- Carries half the spokes of a pedal-driven front wheel and passes the drive from axle to spokes.
- The axle is a 10 mm steel rod bent in one piece with its cranks. Its bends have a 12 mm centre-line radius, and this part must be threaded over them before it is welded on.
- It sits square on the axle, centred 22 mm from the wheel's middle plane.
- The axle's acetal bearing, 26.2 mm wide, stands 0.5 mm off its outer face and takes the wheel's side thrust there. No weld may stand proud of that face; the bead round the rod stays within the bore's chamfer.
- Six steel spokes, 3.8 mm thick and 60 degrees apart, run from it to the rim at 128 mm radius in the middle plane. They are welded.
- Torque: up to 19 N m for the wheel.
- Two a year, one for each side.

What decides the bore is the bend, not the axle. The rod fills radii from 7 to 17 mm there. A straight bore 8 mm long would need 17 − √(7² − 4²) = 11.3 mm to pass, too loose to centre the wheel. Chamfers of 2 mm from both sides leave a 4 mm land, which needs only 17 − √(7² − 2²) = 10.3 mm. The bore is 10.4 mm.

The flange is a turned disc of mild steel, 33 mm across and 8 mm thick, which welds to both rod and spokes. Six 4 mm holes are drilled from the rim along the spokes' own lines, about 11 degrees off the wheel's plane. They end at 12 mm radius, so each spoke has a seat over 4 mm deep and a floor that sets its length before welding.

CAD program (build123d, mm):

```python
"""Front flange. Its bore is chamfered deeply, so that it passes the bends of the crank.

z = 0 is the flange's own middle plane; the wheel's middle plane lies at z = -22.
"""

from build123d import *

FRONT_R = 150
FRONT_TYRE_D = 18
WELL_R, WELL_DROP = 4, 10  # the well under the tyre takes the spoke ends
SPOKES = 12
SPOKE_HOLE = 4
SPOKE_ROOT = (12, 22.5)  # radius and offset at which a spoke ends inside its flange
FLANGE_D, FLANGE_T, FLANGE_Y = 33, 8, 22
FLANGE_BORE, FLANGE_CHAMFER = 10.4, 2
UP = (Align.CENTER, Align.CENTER, Align.MIN)
SIDES = (-1, 1)


def along(origin, z_dir, x_dir=None):
    return Plane(origin, x_dir=x_dir, z_dir=z_dir).location


def turned(*profile):
    """A round piece about z from the (radius, z) corners of its section."""
    with BuildPart() as piece:
        with BuildSketch(Plane.XZ):
            with BuildLine():
                Polyline(*profile, close=True)
            make_face()
        revolve(axis=Axis.Z)
    return piece.part


def spoke_line(radius, tyre_d, side):
    """Root and tip of the spoke that lies toward +x and starts in the flange on that side."""
    return Vector(SPOKE_ROOT[0], 0, side * SPOKE_ROOT[1]), Vector(radius - tyre_d / 2 - WELL_DROP - WELL_R + 1, 0, 0)


def spoke_places(radius, tyre_d):
    """At each spoke's root, z along the spoke; they go to the two flanges in turn."""
    lines = [spoke_line(radius, tyre_d, SIDES[k % 2]) for k in range(SPOKES)]
    return [Rot(0, 0, k * 360 / SPOKES) * along(root, tip - root, (0, 1, 0)) for k, (root, tip) in enumerate(lines)]


def flange_spokes():
    return [Pos(0, 0, -FLANGE_Y) * place for place in spoke_places(FRONT_R, FRONT_TYRE_D)[1::2]]


bore, half, c = FLANGE_BORE / 2, FLANGE_T / 2, FLANGE_CHAMFER
with BuildPart() as flange:
    add(turned((bore + c, -half), (FLANGE_D / 2, -half), (FLANGE_D / 2, half), (bore + c, half), (bore, half - c), (bore, c - half)))
    with Locations(*flange_spokes()):
        Cylinder(SPOKE_HOLE / 2, FLANGE_D / 2, align=UP, mode=Mode.SUBTRACT)

result = flange.part
```
